Two identical halves, turned 180 degrees about the body axis, form the middle fairing of a racing quadcopter. Design one. Datum: the frame's underside, z = 0.

- The body is 95 mm round with flats 86 mm apart, crowned to an 85 mm radius, up to z = 53. The sections of nose, frame and deck are offset inward from it. There the nose begins: inside 91.8 mm round and 82.8 mm over flats, with a pocket on each flat at z = 84, its floor straight and 0.8 mm deep at the middle. The nose must pull off by hand.
- The 6 mm frame lies inside the shell, 91.2 mm round and 82.2 mm over flats. It has arms midway between the flats, 9.6 mm wide narrowing to 6.5 mm, with 2 mm fillets at their roots, and 28 mm motor pads at 155 mm.
- Behind each flat a post has its face 39.2 mm out, with an M2 thread at z = 20.
- The shell drops over a deck 87 mm round and 78 mm over flats, from z = 48 to 51.
- A battery 38 mm wide slides in along one arm, above z = 59.
- Air must pass along the arms to the motors.

Outdoors, in sun. 600 a year.

The whole fairing would need 255 mm each way, too much for a 250 mm bed. A half, turned 20 degrees, takes about 242 mm. The split misses tongues, screws and arms, and lapped keys align the bonded edges, which are thickened.

ASA is printed on the open underside. Walls are 1.6 mm on the body and 1.3 mm on the 13 mm arm fairings. Ribs inside each fairing bear on the frame, and a duct through them leads air to the pod. The 10 mm slots for the arms are chamfered by 1 mm at the inner corners of the body wall, from z = 0 to 6. Left square, these corners would bite 0.3 mm into the fillets at the arms' roots; chamfered, they clear them by 0.2 mm.

A 16 mm lip centres the nose, cut low where the battery enters. Each flat has a snap tongue, 16 x 2.8 mm, with its barb 30 mm above the root. The barb overlaps the nose by 0.75 mm at its middle and 0.85 mm at its ends, since the nose is crowned. Springing it 0.85 mm takes 3 × 2,000 × 29.3 × 0.85 / 30³ = 5.5 N and bends it at 8 MPa. That low stress matters because the tongue bends across its printed layers. Two M2 screws fix each half to the posts.

CAD program (build123d, mm):

```python
"""Centre shell. One half, with two fairings and pods, turned to fit the bed."""

import functools
import math
from build123d import *

REACH = 155  # body axis to motor axis
BODY_R, FLAT, CROWN_R = 47.5, 43, 85
WALL = 1.6
COLLAR = 53  # seam under the nose shell
LIP_H, LIP_T, LIP_GAP = 16, 1.4, 0.3
GATE_W, GATE_H = 48, 5  # the lip is low where the battery slides in
BAND_Z = COLLAR - 15  # a thick band under the lip takes the fairings' push past the tongues' slots
TONGUE_L, TONGUE_W, TONGUE_T, TONGUE_SLOT = 30, 16, 2.8, 2.5  # long, since they bend across the layers: 8 MPa at 5.5 N each
BARB, BARB_W, BARB_Z, BARB_HOLD, BARB_LEAD = 0.75, 8, COLLAR + 1 + TONGUE_L, 55, 20  # flank angles: the nose pulls off at about 65 N
SPLIT, BED_TURN = 13, 20  # the centre shell is wider than the printer's bed: two like halves, bonded
KEY_ZS, KEY_H, KEY_L, KEY_R, KEY_PLAY = (21, 42), 16, 4, 41.7, 0.1  # at each seam, a key of either half laps into the other
SIDE_Z, SIDE_SEAT, SIDE_HEAD_D, PAD_W = 20, 40.8, 4.4, 9  # M2 side screws in DIN 974 counterbores
ARM = [(41, 15, 62), (44, 11.2, 59), (47.5, 8.4, 55.5), (52, 6.9, 52.3), (58, 6.5, 49.6), (66, 6.5, 46.6), (76, 6.5, 43.5),
       (88, 6.5, 40.3), (100, 6.5, 37.7), (112, 6.5, 35.8), (120, 6.5, 35), (126, 6.55, 34.5), (131, 7, 34.3),
       (135, 8.1, 34.3), (139, 10.1, 34.9), (143, 12.7, 37), (146, 14, 39.8), (149, 14.4, 43)]
ARM_HALF, ARM_WALL, ARM_NOSE_WALL, ARM_RIBS, RIB_T = 6.5, 1.3, 2.5, (82, 120), 1.2  # walls and ribs
DUCT = (6.4, 9, 29)  # the propellers draw air through wall and ribs, along the arms and out of the pods: width, square end, point
POD = [(17.8, 0), (17.3, 11), (14.7, 25), (10, 38.5), (6, 46.5), (2.9, 51.2), (0, 53)]
POD_ROOM = [(16.4, 0), (15.9, 11), (13.4, 24.6), (9, 38), (5, 45.8), (2.2, 49.8), (0, 51)]
FRAME_T = 6
BEAM_W = 9.6
SLOT_CHAMFER = 1  # left square, the slots' inner corners would bite 0.3 mm into the fillets at the arms' roots
M2_CLEAR = 2.4
POST_OUT = 39.2
LOW = (Align.CENTER, Align.CENTER, Align.MIN)


def outline(inset):
    """The body's cross-section, so far inside the skin."""
    with BuildSketch() as section:
        Circle(BODY_R - inset)
        for place in PolarLocations(CROWN_R - FLAT, 4).local_locations:
            with Locations(place):
                Circle(CROWN_R - inset, mode=Mode.INTERSECT)
    return section.sketch


def ogive(profile, tangents, rest, inset=None, crown=CROWN_R):
    """A profile turned about Z, closed through the points in rest; with inset, the four flats are cut on it."""
    with BuildPart() as body:
        with BuildSketch(Plane.XZ):
            with BuildLine():
                Spline(profile, tangents=tangents)
                Polyline(profile[-1], *rest, profile[0])
            make_face()
        revolve()
        if inset is not None:
            with BuildSketch(Plane.XY.offset(-100)):
                Circle(BODY_R + 10)
                for place in PolarLocations(crown - FLAT, 4).local_locations:
                    with Locations(place):
                        Circle(crown - inset, mode=Mode.INTERSECT)
            extrude(amount=400, mode=Mode.INTERSECT)
    return body.part


def arch(rows, side=1):
    """Half ellipses along X through rows (x, half width, height), on that side of z = 0."""
    with BuildPart() as body:
        for x, half, height in rows:
            with BuildSketch(Plane((x, 0, 0), x_dir=(0, 0, -side), z_dir=(1, 0, 0))):
                Ellipse(height, half)
        loft()
        split(bisect_by=Plane.XY, keep=Keep.TOP if side > 0 else Keep.BOTTOM)
    return body.part


@functools.cache
def wing():
    """One arm fairing with its pod, solid, along X."""
    with BuildPart() as body:
        add(arch(ARM))
        with Locations((REACH, 0, 0)):
            add(ogive(POD, [(0, 1), (-1, 0)], [(0, 0)]))
    return body.part


def window(width, square, point, length=BODY_R):
    """The cutter of a pointed window, along X."""
    with BuildPart() as body:
        with BuildSketch(Plane((10, 0, square), x_dir=(0, 0, 1 if point > square else -1), z_dir=(1, 0, 0))):
            Ellipse(abs(point - square), width / 2)
            split(bisect_by=Plane.YZ)
        extrude(amount=length)
    return body.part


def side_hole(z):
    """The cutter of a counterbored hole for an M2 side screw, along X."""
    with BuildPart() as body:
        with BuildSketch(Plane.YZ.offset(POST_OUT - 1)), Locations((0, z)):
            Circle(M2_CLEAR / 2)
        extrude(amount=5)
        with BuildSketch(Plane.YZ.offset(SIDE_SEAT)), Locations((0, z)):
            Circle(SIDE_HEAD_D / 2)
        extrude(amount=5)
    return body.part


def ridge(points, width):
    """An outline of (x, z) points, drawn out to a width along Y."""
    with BuildPart() as body:
        with BuildSketch(Plane.XZ):
            Polygon(*points, align=None)
        extrude(amount=width / 2, both=True)
    return body.part


def barb(play, width):
    """The barb of a tongue on the flat at +X; with play, its pocket."""
    tip, rise = FLAT - WALL + BARB + play / 4, 2
    low, high = BARB_Z - 0.3 - play / 2, BARB_Z + 0.3 + 2 * play
    return ridge([(tip - rise, low - rise / math.tan(math.radians(BARB_HOLD))), (tip, low), (tip, high),
                  (tip - rise, high + rise / math.tan(math.radians(BARB_LEAD)))], width + 6 * play)


def seam_key(z, way, play=0):
    """A key at the seam on +X, which points along Y that way; with play, its pocket."""
    root, tip = KEY_H / 2 + play, KEY_H / 2 - KEY_L
    with BuildPart() as key:
        with BuildSketch(Plane.YZ.offset(KEY_R + play)), Locations((0, z)):
            Polygon((0, -root), (way * (KEY_L + play), -tip), (way * (KEY_L + play), tip), (0, root), align=None)
        extrude(amount=-KEY_L)
    return key.part


lip_out, lip_in = WALL + LIP_GAP, WALL + LIP_GAP + LIP_T
face, root, top = FLAT - lip_out - 0.4, COLLAR + 1, BARB_Z + 6  # of a tongue, which is flat inside the crowned lip
with BuildPart() as hollow:  # the room in one fairing and pod
    add(arch([(x, ARM_HALF - ARM_WALL, height - ARM_NOSE_WALL) for x, _, height in ARM[2:-2]] + [(ARM[-1][0], ARM_HALF - ARM_WALL, 35)]))
    with Locations((REACH, 0, 0)):
        add(ogive(POD_ROOM, [(0, 1), (-1, 0)], [(0, 0)]))
    with Locations(*[(x, 0, FRAME_T) for x in ARM_RIBS]):  # ribs bear on the frame
        Box(RIB_T, 2 * ARM_HALF, COLLAR, align=LOW, mode=Mode.SUBTRACT)
    with Locations((BODY_R, 0, 0)):
        Box(16, BEAM_W + 0.4, FRAME_T, align=LOW)
    slot = BEAM_W / 2 + 0.2  # half the slot's width
    corner = math.sqrt((BODY_R - WALL) ** 2 - slot ** 2)  # where the slot meets the inside of the body wall
    with BuildSketch():  # a point whose flanks chamfer the slot's inner corners
        Polygon((corner - SLOT_CHAMFER, -slot - 2 * SLOT_CHAMFER), (corner + slot + SLOT_CHAMFER, 0),
                (corner - SLOT_CHAMFER, slot + 2 * SLOT_CHAMFER), align=None)
    extrude(amount=FRAME_T)
with BuildPart() as room:
    extrude(outline(WALL), amount=BAND_Z - 3)
    loft([Pos(0, 0, BAND_Z - 3) * outline(WALL), Pos(0, 0, BAND_Z) * outline(lip_in)])
    with PolarLocations(0, 2, SPLIT):  # the wall is thicker at the bonded edges
        add(ridge([(FLAT + 2, FRAME_T - 1), (POST_OUT + 1, FRAME_T + 6), (POST_OUT + 1, COLLAR), (FLAT + 2, COLLAR)], 2 * KEY_L + 2), mode=Mode.SUBTRACT)
with BuildPart() as keys:
    for turn, z, way in zip((SPLIT, SPLIT + 180), KEY_ZS, (-1, 1)):
        add(seam_key(z, way), rotation=(0, 0, turn))
    extrude(outline(lip_in), amount=COLLAR, mode=Mode.SUBTRACT)
with BuildPart() as shell:
    extrude(outline(0), amount=COLLAR)
    with PolarLocations(0, 2, 45, 180):
        add(split(wing(), Plane.XY.offset(COLLAR), Keep.BOTTOM, mode=Mode.PRIVATE))
    add(room.part, mode=Mode.SUBTRACT)
    with PolarLocations(0, 2, 45, 180):
        add(hollow.part, mode=Mode.SUBTRACT)
        add(window(*DUCT, ARM_RIBS[-1]), mode=Mode.SUBTRACT)
    with BuildSketch(Plane.XY.offset(COLLAR)):  # lip for the nose shell
        add(outline(lip_out))
    extrude(amount=LIP_H)
    chamfer(shell.edges().group_by(Axis.Z)[-1], 0.5)
    extrude(outline(lip_in), amount=COLLAR + LIP_H, mode=Mode.SUBTRACT)
    with PolarLocations(0, 1, 135), Locations((BODY_R, 0, COLLAR + GATE_H)):
        Box(BODY_R, GATE_W, LIP_H, align=LOW, mode=Mode.SUBTRACT)
    with PolarLocations(0, 2, 90, 180):  # a snap tongue and a screw pad on each flat
        with Locations((face, 0, root)):
            Box(8, TONGUE_W + 2 * TONGUE_SLOT, LIP_H, align=LOW, mode=Mode.SUBTRACT)
        add(ridge([(face, root - 4.5), (face, top - 1.5), (face - 0.6, top), (face - TONGUE_T, top), (face - TONGUE_T, root)], TONGUE_W))
        add(barb(0, BARB_W))
        add(ridge([(FLAT - 1, SIDE_Z - 9), (POST_OUT, SIDE_Z - 4.5), (POST_OUT, SIDE_Z + 4.5), (FLAT - 1, SIDE_Z + 7)], PAD_W))
        add(side_hole(SIDE_Z), mode=Mode.SUBTRACT)
    split(bisect_by=Plane.ZX.rotated((0, 0, SPLIT)))
    add(keys.part)
    for turn, z, way in zip((SPLIT + 180, SPLIT), KEY_ZS, (-1, 1)):
        add(seam_key(z, way, KEY_PLAY), rotation=(0, 0, turn), mode=Mode.SUBTRACT)
with BuildPart() as half:
    add(shell.part, rotation=(0, 0, -BED_TURN))

result = half.part
```
